An extruded beam carries a fast carriage. This part closes the beam's end at the home position, stops an overrunning carriage and supports the beam's cover.

Datum: the beam's end face; y from its closed side, z from its mid-height.
- The beam is 136 mm high and 62 mm deep. Solid metal for threads lies between 30 and 46 mm above and below mid-height, from y = 0 to 35.
- The carriage's edge covers y = 65 to 81 and z = −66 to 85. At home it stands 73 mm from the beam's end.
- To be fitted: a 20 mm buffer, 30 mm long, on a 40 mm spacer with 12 mm of M6 stud; and an M12 × 1 proximity switch that senses the carriage from 10 mm, with a nut 18 mm across flats.
- The sheet cover's inner face lies at y = 88, up to z = 58.
- Worst case: 6 kg arrives at 1.3 m/s, and the buffer gives 5 mm.

360 a year.

The overrun holds ½ × 6 × 1.3² = 5.1 J. Over 5 mm of buffer, the force peaks near 2,000 N.

The part is a plate of 6061-T6, 15 × 90 × 140 mm, milled. It reaches y = 88 to carry the cover, with two M5 threads in that edge, and stands 2 mm proud of the beam on its other sides.

Two M6 screws hold it in the beam's solid metal, at y = 17.5 and 38 mm above and below the middle. The buffer's M6 thread is at y = 75, within the carriage's edge, so the lever is 57.5 mm. The bending stress is 115 N m over 4,425 mm³, or 26 MPa. Pivoting on the beam's closed edge, each screw takes 2,000 × 75 / 17.5 / 2 = 4.3 kN, which M6 bears.

The 15 mm thickness takes the whole 12 mm stud. The switch's thread is 24 mm above the buffer's, so its nut clears the buffer.

CAD program (build123d, mm):

```python
"""Arm motor end."""

import math
from build123d import *

SHEET = 1.52
PITCH = {4: 0.7, 5: 0.8, 6: 1, 8: 1.25, 10: 1.5, 12: 1.75, 16: 2}  # metric coarse
CLEARANCE = {4: 4.5, 5: 5.5, 6: 6.6, 8: 9, 10: 11, 12: 13.5, 16: 17.5}  # ISO 273, medium
COUNTERBORE = {4: 7.5, 5: 9.5, 6: 11, 8: 14.5, 10: 17.5}
MOTOR_HOLES = 69.6
MOTOR_FLANGE = 9
RAIL_H = 17.5
RAIL_PITCH = 60
RAIL_SINK = 8.5
BLOCK_TOP = 30
BLOCK_HOLES = (36, 32)
BELT_PITCH = 5
BELT_BACK = 1.17
PULLEY_HUB = 8
PULLEY_FLANGE = 1.5
PULLEY_FACE = 17
PULLEY_GAP = 11
SENSOR_D = 12
BEAM_H = 136
BOX_D = 35
WEB_Y = (4, 10)
END_SCREW_Z = 38
RAIL_Z = -41
END_T, END_D, END_LIP = 15, 88, 2
MOTOR_IN = 46
IDLER_IN = 41
TEETH = 30
PULLEY_R = TEETH * BELT_PITCH / (2 * math.pi)
BELT_Y = PULLEY_GAP + PULLEY_HUB + PULLEY_FLANGE + PULLEY_FACE / 2
IDLER_W = 20
STUB_FLANGE = 32
STUB_FLANGE_T = 8
BLOCK_X = 40
CARRIAGE_Y = BOX_D + BLOCK_TOP
CLAMP_OFF = 15
CLAMP_LOW = 7.5
JAW_HOLES = (26, 26)
JAW_NIP = 0.2
CLAMP_TOP = PULLEY_R + BELT_BACK - JAW_NIP
BUFFER_Y = 75
BUFFER_Z = -6
SWITCH_Z = 18
LINK_PITCH = 32
LINK_H = 18
BEND_LINKS = 7
LINK_TURN = 180 / BEND_LINKS
CHORD_GAIN = 0.65
TAB_T = 2
TAB_HOLES = (36, 18)
PRINT_BEAM_X = 885
PRINT_BEAM_L = 825
ARM_COVER_TOP = 58
LIFT_CHAIN_X, LIFT_CHAIN_Y, LIFT_CHAIN_Z = 157, 1085, 1215
ARM_BEAM_X, ARM_BEAM_L, ARM_BEAM_Z, ARM_RAIL_L = -613, 1103, 1004, 1080
ARM_X = 300
SUPPORT_T = 20
ARM_CARRIAGE_T = 16
LEFT = (-1, 0, 0)
RIGHT = (1, 0, 0)
REAR = (0, 1, 0)
UNDER = (Align.CENTER, Align.CENTER, Align.MAX)
CUT, HERE, BOTH = Mode.SUBTRACT, Location(), (-1, 1)


def facing(point, way, x=None):
    """A place at that point whose z points that way."""
    return Plane(point, x_dir=x or (REAR if abs(way[0]) > 0.9 else RIGHT), z_dir=way).location


def grid(a, b):
    return [(i * a / 2, j * b / 2) for i in BOTH for j in BOTH]


def row(count, pitch):
    return [(k - (count - 1) / 2) * pitch for k in range(count)]


class Screws:
    """Like screws, on the outer faces of what they hold (z out of the work). grip: from there to the thread; sunk: depth of the counterbore."""

    def __init__(self, size, length, grip, faces, points=((0, 0),), sunk=0, head="cap"):
        self.size, self.length, self.grip, self.sunk = size, length, grip, sunk
        self.places = [face * Pos(*point) for face in (faces if isinstance(faces, list) else [faces]) for point in points]
        self.name = f"{'Screw' if head == 'cap' else 'Button screw'} M{size}x{length}"
        self.standard = f"{'ISO4762' if head == 'cap' else 'ISO7380'} M{size}x{length}"
        self.head, self.thread = head, math.ceil(length + sunk - grip + 1.5 * PITCH[size])


def below(place, depth=0):
    """The same place, that much lower, looking down."""
    return place * Pos(0, 0, -depth) * Rot(180, 0, 0)


def above(place, height):
    return place * Pos(0, 0, height)


def motor_screws(motor):
    return Screws(6, 16, MOTOR_FLANGE, below(motor, MOTOR_FLANGE), grid(MOTOR_HOLES, MOTOR_HOLES))


def rail_holes(length):
    return [(x, 0) for x in row((length - 14) // RAIL_PITCH + 1, RAIL_PITCH)]


def rail_screws(rails, length):
    return Screws(5, 16, RAIL_H, [above(rail, RAIL_H) for rail in rails], rail_holes(length), sunk=RAIL_SINK)


def block_screws(blocks, plate):
    """Each goes 5 into its block."""
    return Screws(5, 16, plate, [above(at, BLOCK_TOP + plate) for at in blocks], grid(*BLOCK_HOLES), sunk=plate - 11)


class BeltAxis:
    """A beam with its rail, motor, belt, idler and carriage. It starts at the idler's end."""

    def __init__(self, at, length, motor_in, rail, rail_x, carriage_x, plate, cover_top):
        self.at, self.length, self.rail_length, self.cover_top = at, length, rail, cover_top
        self.centres, self.phase = length - motor_in - IDLER_IN, (carriage_x + CLAMP_OFF + BELT_PITCH / 2 - IDLER_IN) % BELT_PITCH
        self.idler = at * facing((IDLER_IN, 0, 0), REAR)
        self.motor = self.idler * Pos(self.centres, 0)
        self.ends = [at * Pos(-END_T, 0), at * Pos(length, 0)]
        self.rail = at * facing((rail_x, BOX_D, RAIL_Z), REAR)
        self.blocks = [self.rail * Pos(carriage_x - rail_x + side * BLOCK_X, 0) for side in BOTH]
        self.carriage = at * Pos(carriage_x, CARRIAGE_Y)
        self.clamp, self.cover = at * Pos(carriage_x + CLAMP_OFF, BELT_Y, CLAMP_TOP), at * Pos(length / 2, 0)
        outside = [at * facing((-END_T, 0, 0), LEFT), at * facing((length + END_T, 0, 0), RIGHT)]
        self.motor_screws, self.rail_screws = motor_screws(self.motor), rail_screws([self.rail], rail)
        self.block_screws = block_screws(self.blocks, plate)
        self.end_screws = Screws(6, 20, END_T, outside, [(BOX_D / 2, side * END_SCREW_Z) for side in BOTH], sunk=7)
        self.tension_screw = Screws(5, 50, END_T + IDLER_IN - STUB_FLANGE / 2, outside[0], [(WEB_Y[1] + STUB_FLANGE_T / 2, 0)])
        self.tension_screw.thread += 2  # room to draw the belt tighter
        self.cover_screws = Screws(5, 8, SHEET, self.cover * facing((0, END_D + SHEET, 0), REAR, LEFT),
                                   [(side * (length + END_T) / 2, z) for side in BOTH for z in (-50, cover_top - 13)], head="button")
        self.idler_screw = Screws(6, 12, 1.6, above(self.idler, BELT_Y + IDLER_W / 2 + 1.6), head="button")
        self.jaw_screws = Screws(4, 20, CLAMP_TOP - CLAMP_LOW, below(self.clamp, CLAMP_TOP - CLAMP_LOW), [(x, y) for x in row(3, JAW_HOLES[0]) for y in row(2, JAW_HOLES[1])])
        self.clamp_screws = Screws(5, 20, plate, self.carriage * facing((CLAMP_OFF, plate, 15.5), REAR), [(side * 13, 0) for side in BOTH], sunk=plate - 11)


class Chain:
    """A drag chain. It leaves its fixed end along x, and turns back toward z after so many straight links."""

    def __init__(self, name, at, straight, back, free):
        self.name, self.at, self.straight, self.count = name, at, straight, straight + BEND_LINKS - 1 + back
        self.links, place = [], at
        for angle in self.angles(0):
            self.links.append(place * Rot(0, -angle, 0))
            place = self.links[-1] * Pos(LINK_PITCH, 0)
        self.end, self.free = place, free
        across = [(0, side * TAB_HOLES[1] / 2) for side in BOTH]
        self.fixed_screws = Screws(4, 6, TAB_T, at * Pos(-TAB_HOLES[0], 0, TAB_T - LINK_H / 2), across, head="button")
        self.moving_screws = Screws(4, 6, TAB_T, below(place * Pos(TAB_HOLES[0], 0, LINK_H / 2 - TAB_T)), across, head="button")

    def angles(self, travel):
        """How far each link is bent against the one before: the bend rolls on at half the speed of the moving end."""
        first, part = divmod(self.straight + travel / 2 / LINK_PITCH, 1)
        full = LINK_TURN + 4 * CHORD_GAIN * part * (1 - part)
        rest = 180 - (BEND_LINKS - 1) * full
        return ([0] * int(first) + [rest * (1 - part)] + [full] * (BEND_LINKS - 1) + [rest * part] + [0] * self.count)[:self.count]


ARM = BeltAxis(Pos(ARM_BEAM_X, SUPPORT_T, ARM_BEAM_Z), ARM_BEAM_L, MOTOR_IN, ARM_RAIL_L, ARM_BEAM_L / 2, ARM_X - ARM_BEAM_X, ARM_CARRIAGE_T, ARM_COVER_TOP)
LIFT_CHAIN = Chain("lift", Pos(LIFT_CHAIN_X, LIFT_CHAIN_Y, LIFT_CHAIN_Z) * Rot(0, -90, 0), 5, 6, (4, 10))
OUTRIGGER_AT = Pos(PRINT_BEAM_X - PRINT_BEAM_L - END_T, LIFT_CHAIN_Y, LIFT_CHAIN.end.position.Z - TAB_HOLES[0])
OUTRIGGER_T = OUTRIGGER_AT.position.X - LIFT_CHAIN.end.position.X - LINK_H / 2
OUTRIGGER_SCREWS = Screws(6, 30, OUTRIGGER_T, OUTRIGGER_AT * facing((-OUTRIGGER_T, 0, 0), LEFT), [(-113, 0), (-90, 0)])


def block(x, y, z, mode=Mode.ADD):
    """A box between those limits."""
    with Locations((min(x), min(y), min(z))):
        Box(abs(x[1] - x[0]), abs(y[1] - y[0]), abs(z[1] - z[0]), align=Align.MIN, mode=mode)


def about(size):
    return -size / 2, size / 2


def bore(d, depth, *places, at=HERE):
    """Holes into the faces at those places; at is where the piece stands."""
    with Locations(*[at.inverse() * place for place in places]):
        Cylinder(d / 2, depth, align=UNDER, mode=CUT)


def tap(size, thread, *places, at=HERE, pitch=None):
    """Tapped holes: the thread at its major diameter, and the drill two pitches deeper."""
    pitch = pitch or PITCH[size]
    bore(size, thread, *places, at=at)
    bore(size - pitch, thread + 2 * pitch, *places, at=at)


def clear_for(at, *sets):
    """Clearance holes and counterbores for those screws."""
    for screws in sets:
        bore(CLEARANCE[screws.size], screws.grip, *screws.places, at=at)
        if screws.sunk:
            bore(COUNTERBORE[screws.size], screws.sunk, *screws.places, at=at)


def tap_for(at, *sets, through=0):
    """Tapped holes for those screws: blind, or through a wall that thick."""
    for screws in sets:
        mouths = [above(place, -screws.grip) for place in screws.places]
        if through:
            bore(screws.size, through, *mouths, at=at)
        else:
            tap(screws.size, screws.thread, *mouths, at=at)


axis = ARM
end = 1

at = axis.ends[end]
with BuildPart() as plate:
    block((0, END_T), (-END_LIP, END_D), about(BEAM_H + 2 * END_LIP))
    clear_for(at, axis.end_screws, axis.tension_screw)
    tap_for(at, axis.cover_screws)
    if axis is ARM:
        bore(6, END_T, facing((0, BUFFER_Y, BUFFER_Z), LEFT))  # M6 for the buffer
        if end:
            bore(SENSOR_D, END_T, facing((0, BUFFER_Y, SWITCH_Z), LEFT))  # M12 x 1 for the home switch
    else:
        tap_for(at, OUTRIGGER_SCREWS, through=END_T)

result = plate.part
```
